- Hides the screws of a clamp on the inner face of a glass shower door. It must push on by hand and come off again so that the screws can be retightened.
- Datum: the face of the clamp's gasket, 31 x 33 mm, which should be hidden too.
- It fits over a zinc plate 29.5 mm wide and 31.5 mm high, with 2 mm corners. The plate's top rim is 6.4 mm above the gasket, and the screw heads lie below it.
- Along the plate's upper and lower sides, a ledge 1.6 mm above the gasket faces the glass. It is 0.4 mm deep. From that height up, all four sides of the plate lean in by 1.5°, and the outer edge of the top rim has a 0.6 mm chamfer.
- The cover must not press on the gasket.
- No load beyond knocks and wiping. Soapy water, up to 60 °C.
- Matches bright chrome fittings. 40,000 a year.

A thin cap that must spring and still look like chrome points to plating-grade ABS, injection moulded and plated. The outline is 32 x 34 mm, which hides the gasket by 0.5 mm all round. The walls are an even 1.2 mm, with slight draft.

The inside is 6 mm deep. The cover therefore lands on the plate's rim with its own edge 0.4 mm clear of the gasket.

Two beads, each 8 mm long and 0.25 mm high, click under the plate's ledges. Each wall springs out only 0.2 mm on the way, which is kind to the plating. The beads are ramped on both sides, so the cover can be pulled off as well as pushed on, and the moulding strips off its core without slides. Notches 6 mm long and 1 mm high in the two other sides give a blade somewhere to pry.

CAD program (OpenSCAD, mm):

```openscad
// Pivot cover. z = 0 is its rim.

$fn = 96;

BLOCK_W = 32;
CLAMP_H = 34;
COVER_T = 1.2;
COVER_DEEP = 6;
COVER_PLAY = 0.05;
// inside both ends of the cover, ramped both ways
BEAD_W = 0.25;
BEAD_L = 8;
BEAD_H = 1.2;
// to pry the cover off
NOTCH_L = 6;
NOTCH_H = 1;
PLATE_R = 2;

TAPER = 0.6;  // degrees
eps = 0.01;

wall = CLAMP_H / 2 - COVER_T;
notch_top = NOTCH_L / 2 - NOTCH_H / tan(60);

// Block with drafted sides and a rounded top; w, l and r are its size at z = 0,
// and the draft runs on down to z = -below.
module tapered_block(w, l, h, r, top_r, below = 0) {
    steps = $fn / 4;
    arc_z = h - top_r;
    arc_x = r - arc_z * tan(TAPER) - top_r / cos(TAPER);
    arc = [
        for (i = [0 : steps])
            let (a = TAPER + (90 - TAPER) * i / steps)
                [arc_x + top_r * cos(a), arc_z + top_r * sin(a)]
    ];
    hull()
        for (x = [-1, 1], y = [-1, 1])
            translate([x * (w / 2 - r), y * (l / 2 - r), 0])
                rotate_extrude()
                    polygon(concat(
                        [[0, -below], [r + below * tan(TAPER), -below]],
                        arc,
                        [[0, h]]
                    ));
}

// Extrudes a profile drawn in y and z along x, centred.
module along_x(length) {
    rotate([90, 0, 90])
        linear_extrude(length, center = true)
            children();
}

module cover() {
    tapered_block(BLOCK_W, CLAMP_H, COVER_DEEP + COVER_T, PLATE_R + COVER_T, COVER_T + 0.6);
}

module cavity() {
    tapered_block(BLOCK_W - 2 * COVER_T, CLAMP_H - 2 * COVER_T, COVER_DEEP, PLATE_R, 0.6, below = eps);
}

// The bead is rooted halfway into the wall.
module bead() {
    along_x(BEAD_L)
        polygon([
            [wall + COVER_T / 2, 0],
            [wall + COVER_T / 2, BEAD_H + COVER_PLAY],
            [wall, BEAD_H + COVER_PLAY],
            [wall - BEAD_W, BEAD_H + COVER_PLAY - BEAD_W],
            [wall - BEAD_W, 2 * BEAD_W],
            [wall, 0]
        ]);
}

module notch() {
    along_x(2 * BLOCK_W)
        polygon([
            [-NOTCH_L / 2, -eps],
            [NOTCH_L / 2, -eps],
            [NOTCH_L / 2, 0],
            [notch_top, NOTCH_H],
            [-notch_top, NOTCH_H],
            [-NOTCH_L / 2, 0]
        ]);
}

difference() {
    union() {
        difference() {
            cover();
            cavity();
        }
        bead();
        mirror([0, 1, 0]) bead();
    }
    notch();
}
```
